On each side of a toy robot's helmet sits a lamp, and this part holds its 3 mm LED between the helmet and an outer pod; 200,000 are needed a year. From the centre of the helmet's round 19.4 mm seat, in mm, two 2 mm pegs stand 2 ahead and 5 above and below, a 4.2 hole for the leads lies 7.4 behind, and a 2.3 screw passes outward into the pod 12.5 behind. The LED looks forward 4.6 out from the seat, with the back of its 3.8 × 1 flange 3.6 ahead of the centre and its legs 2.5 apart one above the other, while the pod leaves about 7.5 of depth beyond the holder and its lens begins 9 ahead.

The LED arrives on its lead through the helmet, so it must go in by hand, from outside, and stay put without glue. I use a 1.1 mm disc in black ABS with a fork standing 5.6 mm out from it. The fork's bore is 2.94 mm for a 3 mm LED, and its mouth is a little narrower and flares outward, so the LED is pushed in sideways and grips.

The fork's back holds the LED's flange from the front. A post 1.5 mm wide stands behind the flange and passes between the legs, so neither a tug on the lead nor the lens can shift the LED. Everything stands square to the disc, and the bore's undercut of about 0.04 mm a side strips from a plain two-part mould. The disc is as large as the helmet's seat, with a tail back to the screw. Two 2.25 mm holes over the pegs set its angle, and the screw clamps it under the pod.

The part in build123d (millimetres):

```python
"""Lamp holder. The origin lies 28.8 inward of the centre of the helmet's seat and 13 behind it; x runs outward, -y forward and z up."""

from functools import cache
from math import acos, radians, sin, tan
from build123d import *

PLAY = 0.25
SMALL = 2.3
LAMP_X, LAMP_DISC, LAMP_DISC_D, LAMP_SCREW_Y = (28.8, 29.9, 38.8), -13, 19.4, -0.5
LAMP_WIRES_Y, LAMP_WIRES_D = -5.6, 4.2                                # passes the LED on its lead
LED_AT = (33.4, -16.6)
LAMP_PEGS = [(-15, 5), (-15, -5)]
LAMP_PEG_D = 2


def polygon(corners):
    """A closed outline through corners (u, v) or (u, v, radius)."""
    runs = []
    for a, b, c in zip(corners[-1:] + corners[:-1], corners, corners[1:] + corners[:1]):
        at = Vector(b[:2])
        u, v = (Vector(a[:2]) - at).normalized(), (Vector(c[:2]) - at).normalized()
        half = acos(max(-1, min(1, u.dot(v)))) / 2
        runs.append((at + u * (b[2] / tan(half)), at + (u + v).normalized() * (b[2] / sin(half) - b[2]), at + v * (b[2] / tan(half))) if len(b) > 2 else (at,))
    edges = []
    for run, following in zip(runs, runs[1:] + runs[:1]):
        edges += [Edge.make_three_point_arc(*run)] if len(run) > 1 else []
        edges.append(Edge.make_line(run[-1], following[0]))
    return Wire(edges)


def inset(corners, by):
    """The same corners, set in all round."""
    by *= 1 if sum(a[0] * b[1] - a[1] * b[0] for a, b in zip(corners, corners[1:] + corners[:1])) > 0 else -1
    moved = []
    for a, b, c in zip(corners[-1:] + corners[:-1], corners, corners[1:] + corners[:1]):
        u, v = (Vector(b[:2]) - Vector(a[:2])).normalized(), (Vector(c[:2]) - Vector(b[:2])).normalized()
        shift = Vector(-u.Y - v.Y, u.X + v.X) * (by / (1 + u.dot(v)))
        moved.append((b[0] + shift.X, b[1] + shift.Y, *(max(r - by * (1 if u.cross(v).Z > 0 else -1), 0.3) for r in b[2:])))
    return moved


def rectangle(u0, u1, v0, v1, *radius):
    return [(u0, v0, *radius), (u1, v0, *radius), (u1, v1, *radius), (u0, v1, *radius)]


def at_x(x):
    """The plane (y, z) at x; heights run along +x."""
    return Plane.YZ.offset(x)


def pad(plane, outline, height, draft=0.7):
    """An outline raised from a plane, its sides leaning in by draft degrees (out, if negative)."""
    if not draft:
        return Solid.extrude(plane * Face(polygon(outline)), plane.z_dir * height)
    return Solid.make_loft([plane * polygon(outline), plane.offset(height) * polygon(inset(outline, abs(height) * tan(radians(draft))))], True)


def rod(start, end, d, d_end=None):
    """A cylinder or cone between two points."""
    axis = Vector(end) - Vector(start)
    at = Plane(Vector(start), z_dir=axis)
    return Solid.make_cylinder(d / 2, axis.length, at) if d_end in (None, d) else Solid.make_cone(d / 2, d_end / 2, axis.length, at)


def lamp_outline():
    return [(LAMP_DISC, -6.6), (5, -4, 2), (5, 4, 2), (LAMP_DISC, 6.6)]


@cache
def make_lamp_holder():
    """The black disc behind the lamp, with the fork that takes its LED and the post behind its flange."""
    x, y = LED_AT
    with BuildPart() as holder:
        with BuildSketch(at_x(LAMP_X[0])):
            with Locations((LAMP_DISC, 0)):
                Circle(LAMP_DISC_D / 2)
            add(Face(polygon(lamp_outline())))
            with Locations((LAMP_SCREW_Y, 0)):
                Circle(SMALL / 2 + 0.15, mode=Mode.SUBTRACT)
            with Locations((LAMP_WIRES_Y, 0)):
                Circle(LAMP_WIRES_D / 2, mode=Mode.SUBTRACT)
            with Locations(*LAMP_PEGS):
                Circle((LAMP_PEG_D + PLAY) / 2, mode=Mode.SUBTRACT)
        extrude(amount=LAMP_X[1] - LAMP_X[0])
        add(pad(at_x(LAMP_X[1]), rectangle(y - 2.5, y - 1.05, -3, 3), 5.6))
        add([rod((x, y, 0), (x, y - 4, 0), 2.94), pad(at_x(x), rectangle(y - 4, y, -1.42, 1.42), 2.6, -2)], mode=Mode.SUBTRACT)
        add(pad(at_x(LAMP_X[1]), rectangle(y + 0.02, y + 1.3, -0.75, 0.75), 5))
    return holder.part


result = make_lamp_holder()
```
